In a carton gripper, a guided air cylinder stands upright beside the edge of a 15 mm plate and presses cartons down; its body is 120 mm wide and 54 mm thick, and something on the plate must hold it. Measured from the plate's top face and the cylinder's near side, the cylinder has four M6 screws at 54 mm spacing, 25 and 85 mm up, which reach 10 mm past its side, and the plate has two M8 screws coming up from below, 90 mm apart and 10 mm behind that side, which reach 15 mm in. At full pressure the cylinder pushes itself upward with 754 N; 800 a year.

The push acts 27 mm out from the cylinder's side, so it tries to tip the mount back about its inner foot edge as well as lift it. A plain upright plate, thick enough to stand on its own edge, handles both.

I make it 20 mm thick. Then the M8 threads run up the middle of the edge with 6 mm of metal either side, and the M6 threads fit in from the face without breaking through. The lever from the cylinder's axis to the foot's inner edge is 47 mm. So 754 N pulls each M8 with 754 x 47 / (2 x 10) = 1.8 kN, which is little beside its preload.

The plate is 120 mm wide, like the cylinder, and 103 mm high, which leaves 18 mm above the upper screws. 6061-T6 plate keeps weight off the arm, and I mill it because the foot must be square to the face or the cylinder leans. Bending is only about 3.5 MPa, so it needs no rib.

CAD program (build123d, mm):

```python
"""Cylinder mount. Z is up: the plate's top face lies at z = -155, and the cylinder's near side at y = 144, with the cylinder toward +Y."""

import math
from typing import NamedTuple
from build123d import *

class Holes(NamedTuple):
    """Like holes in the face that looks along way and lies at that coordinate; points are the other two coordinates."""

    way: str
    at: float
    points: list
    d: float
    depth: float
    kind: str = "drill"  # drill, tap, ream, mill (a flat recess), seat (a finished bore with a lead-in), groove (in a seat) or port (of a cylinder)
    sink: tuple = (0, 0)  # counterbore: diameter, depth
    fine: float = 0  # pitch of a fine thread
    ramp: bool = False  # an O-ring enters this seat

    @property
    def pitch(self):
        return self.fine or PITCH[self.d]


class Flat(NamedTuple):
    """A faced pad of a casting, between two limits of each of the other two coordinates."""

    way: str
    at: float
    u: tuple
    v: tuple


class Pocket(NamedTuple):
    """A milled pocket, slot or step in the face that looks along way and lies at that coordinate."""

    way: str
    at: float
    u: tuple
    v: tuple
    depth: float
    cutter: float

    @property
    def outline(self):
        return oblong(self.u, self.v, self.cutter / 2 + 0.5)


class Plate(NamedTuple):
    """A piece milled from plate: its outline across axis, between two coordinates."""

    axis: str
    span: tuple
    outline: list
    holes: list
    windows: list = []


def grid(us, vs):
    return [(u, v) for u in us for v in vs]


def both(half, centre=0):
    return centre - half, centre + half


def oblong(u, v, r=0):
    return [(u[0], v[0], r), (u[1], v[0], r), (u[1], v[1], r), (u[0], v[1], r)]


PITCH = {3: 0.5, 4: 0.7, 5: 0.8, 6: 1, 8: 1.25, 10: 1.5, 12: 1.75, 20: 2.5}
STOCK = 3  # on machined faces of castings
LEAD = 0.5  # lead-in chamfers
RAMP = (1.2, 3.3)  # the 20 degree lead-in for an O-ring: width, depth
POINT = 140  # drill point
RUN_OUT = 3  # pitches of drilled hole under a thread
TOP = (-170, -155)
PAD_AT = (92, 171)
PAD_BODY = (120, 54)
PAD_SCREWS = grid(both(27), (-130, -70))
MOUNT_Y = (PAD_AT[1] - PAD_BODY[1] / 2 - 20, PAD_AT[1] - PAD_BODY[1] / 2)
MOUNT_TAPS = Holes("-Z", TOP[1], grid(both(45), [sum(MOUNT_Y) / 2]), 8, 18, "tap")
CYLINDER_MOUNT = Plate("Y", MOUNT_Y, oblong(both(60), (TOP[1], -52), 2), [Holes("+Y", MOUNT_Y[1], PAD_SCREWS, 6, 13, "tap"), MOUNT_TAPS])


def vector(way):
    return Vector(*[float(way[0] + "1") * (axis == way[1]) for axis in "XYZ"])


def point(axis, at, uv=(0, 0)):
    return Vector(*{"X": (at, *uv), "Y": (uv[0], at, uv[1]), "Z": (*uv, at)}[axis])


def across(axis, at=0):
    """The sketch plane across an axis; its own x and y are the other two coordinates."""
    return {"X": Plane.YZ.offset(at), "Y": Plane.XZ.offset(-at), "Z": Plane.XY.offset(at)}[axis]


def facing(way, at, uv=(0, 0)):
    """A place on a face, with z along way."""
    return Plane(origin=point(way[1], at, uv), x_dir=(0, 0, 1) if way[1] == "X" else (1, 0, 0), z_dir=vector(way)).location


def corners(outline):
    """For each corner (u, v, radius): where its rounding starts and ends, and the radius, positive in a left turn."""
    out = []
    for before, here, after in zip(outline[-1:] + outline[:-1], outline, outline[1:] + outline[:1]):
        at, radius = Vector(here[:2]), here[2] if len(here) > 2 else 0
        come, go = (at - Vector(before[:2])).normalized(), (Vector(after[:2]) - at).normalized()
        swing = math.atan2(come.cross(go).Z, come.dot(go))
        back = radius * math.tan(abs(swing) / 2)
        out.append((at - come * back, at + go * back, math.copysign(radius, swing)))
    return out


def figure(outline):
    turns = corners(outline)
    with BuildSketch() as sketch:
        with BuildLine():
            for (start, end, radius), (following, _, _) in zip(turns, turns[1:] + turns[:1]):
                if radius:
                    RadiusArc(start, end, -radius)
                Line(end, following)
        make_face()
    return sketch.sketch.face()


def slab(axis, span, outline, edge=0, draft=0, mode=Mode.ADD):
    """Extrudes an outline from one coordinate to another; edge rounds the far end."""
    way = ("+" if span[1] > span[0] else "-") + axis
    with BuildPart() as solid:
        extrude(across(axis, span[0]) * figure(outline), abs(span[1] - span[0]), dir=vector(way))
        if draft:
            walls = [f for f in solid.faces() if abs(f.normal_at().dot(vector(way))) < 0.5]
            add(solid.part.solid().draft(walls, Plane(facing(way, span[0])), draft), mode=Mode.REPLACE)
        if edge:
            fillet(solid.faces().sort_by(Axis((0, 0, 0), vector(way)))[-1].edges(), edge)
    add(solid.part, mode=mode)


def spin(profile, axis="Z", centre=(0, 0), mode=Mode.ADD):
    """Revolves a profile of (radius, coordinate along the axis, corner radius)."""
    with BuildPart() as solid:
        revolve(Plane.XZ * figure(profile), Axis.Z)
    add(facing("+" + axis, 0, centre) * solid.part, mode=mode)


def tip(d):
    return d / 2 / math.tan(math.radians(POINT / 2))


def pilot_drill(holes):
    """Diameter and full depth of the drill that goes first."""
    if holes.kind == "tap":
        return round(holes.d - holes.pitch + 0.01, 1), holes.depth + RUN_OUT * holes.pitch
    return (holes.d - 0.2, holes.depth + 2) if holes.kind == "ream" else (holes.d, holes.depth)


def hole_profile(holes):
    r, (sink, sunk) = holes.d / 2, holes.sink
    if holes.kind in ("mill", "seat", "groove", "port"):
        wide, deep = RAMP if holes.ramp else (LEAD, LEAD)
        mouth = [(r + wide, 0), (r, -deep)] if holes.kind == "seat" else [(r, 0)]
        return [(0, 0), *mouth, (r, -holes.depth), (0, -holes.depth)]
    drill, deep = pilot_drill(holes)
    mouth = [(sink / 2, STOCK), (sink / 2, -sunk), (r, -sunk)] if sink else [(r, STOCK)]
    step = [(r, -holes.depth), (drill / 2, -holes.depth)] if drill < holes.d else []
    return [(0, STOCK), *mouth, *step, (drill / 2, -deep), (0, -deep - tip(drill))]


def machine(*cuts):
    """Takes faces, seats and holes out of the part that is being built."""
    for cut in cuts:
        if isinstance(cut, Flat):
            slab(cut.way[1], (cut.at, cut.at + float(cut.way[0] + "1") * (STOCK + 1)), oblong(cut.u, cut.v), mode=Mode.SUBTRACT)
            continue
        if isinstance(cut, Pocket):
            slab(cut.way[1], (cut.at, cut.at - float(cut.way[0] + "1") * cut.depth), cut.outline, mode=Mode.SUBTRACT)
            continue
        with BuildPart() as tool:
            spin(hole_profile(cut))
        with Locations(*[facing(cut.way, cut.at, p) for p in cut.points]):
            add(tool.part, mode=Mode.SUBTRACT)


plate = CYLINDER_MOUNT

with BuildPart() as part:
    slab(plate.axis, plate.span, plate.outline)
    for window in plate.windows:
        slab(plate.axis, plate.span, window, mode=Mode.SUBTRACT)
    machine(*plate.holes)

result = part.part
```
